Design the panel that closes the front end of a supermarket robot's base and wraps round both front corners. All sizes are from the floor and the robot's middle. The base is 520 mm wide where the side panels end, 165 mm ahead of the middle, and its nose is at 265 mm. The panel may fill heights from 45 to 248 mm. A battery hatch, 386 mm wide with its top at 188 mm, sits in the middle down to the lower edge and continues the surface; the rear of the base has the same outline. Two 44 mm wide ribs, 180 mm either side of centre, hold the panel from inside. Castors behind it sweep a 63 mm radius about points 177 mm aside and 184 mm ahead, up to 75 mm high. Feet and trolleys hit it with up to 300 N; at each corner a steel horn on the castor's bracket backs it up, with its tip 250 mm aside, 226 mm ahead and 109 to 124 mm high. Battery leads run behind it, so it needs a V-0 flame rating. 150 a year; large moulds can't be paid for.

A curved, tough panel at 150 a year without a large mould points to vacuum forming. I use flame-rated ABS with a finished wall of 4 mm over one tool, which can also form the rear end and the hatch, since they share the surface. Drawn over that 130 mm deep tool, the sheet grows to nearly twice its area, so it starts at about 8 mm and is blown up first to thin evenly.

The wings have 3° of draft so that the panel leaves the tool. That narrows the base from 520 mm at the side panels to about 510 mm at the nose. The vertical corners have a 55 mm radius, and the lower edge turns in on a 40 mm radius, which stiffens it. Trimmed at 45 mm high, that edge clears the swinging castors by about 3 mm.

On its own, a wing would bend by 10 mm or so under a 300 N kick from the side. The horns stand 1 mm behind the corners and catch it. Low down near a wing's free end, such a kick can still close the 3 mm and press the edge against a castor until it springs back.

The hatch's opening is routed afterwards, 388 mm wide and up to 189 mm, for a 1 mm gap at the hatch's sides and top. A 59 mm strip stays above it and ties the two corners together. The ribs are bonded behind that strip and beside the opening, so no screws show. The wings stop 1 mm short of the side panels.

CAD program (CadQuery, mm):

```python
"""Front skirt."""

import math
import cadquery as cq


def tan(degrees):
    return math.tan(math.radians(degrees))


WIDTH = 520
LENGTH = 530
CORNER = 55
SKIRT_Z0, SKIRT_Z1, SKIRT_SEAM, SEAM_GAP = 45, 248, 165, 1
TUCK_R, TUCK_Z = 40, 72  # the lower edge turns in
SKIRT_WALL = 4
SKIRT_DRAFT = 3  # on the wings of the end panels
TRIM = 30  # a forming tool runs on past the trim line
HATCH_W, HATCH_TOP, HATCH_R = 386, 188, 12


def skirt_end_body(inset=0):
    """The front of the base as a solid, out past the trim lines."""
    half, end = WIDTH / 2 - inset, LENGTH / 2 - inset
    side = [(half - (y - SKIRT_SEAM) * tan(SKIRT_DRAFT), -y) for y in (end, SKIRT_SEAM - TRIM)]
    return (
        cq.Workplane("XY", origin=(0, 0, TUCK_Z - TUCK_R + inset))
        .polyline(side + [(-x, y) for x, y in side[::-1]])
        .close()
        .extrude(SKIRT_Z1 + TRIM)
        .edges("|Z and <Y")
        .fillet(CORNER - inset)
        .faces("<Z")
        .edges("not >Y")
        .fillet(TUCK_R - inset)
    )


def skirt_end_blank():
    trimmed = cq.Workplane("XY", origin=(0, -SKIRT_SEAM - SEAM_GAP, SKIRT_Z0)).box(
        WIDTH, LENGTH - SKIRT_SEAM - SEAM_GAP, SKIRT_Z1 - SKIRT_Z0, centered=(True, False, False)
    ).translate((0, -(LENGTH - SKIRT_SEAM - SEAM_GAP), 0))
    return skirt_end_body().cut(skirt_end_body(SKIRT_WALL)).intersect(trimmed)


def front_skirt_opening():
    low = SKIRT_Z0 - TRIM
    return (
        cq.Workplane("XY", origin=(0, -LENGTH / 2, (HATCH_TOP + SEAM_GAP + low) / 2))
        .box(HATCH_W + 2 * SEAM_GAP, 2 * TRIM, HATCH_TOP + SEAM_GAP - low)
        .edges("|Y")
        .fillet(HATCH_R + SEAM_GAP)
    )


result = skirt_end_blank().cut(front_skirt_opening())
```
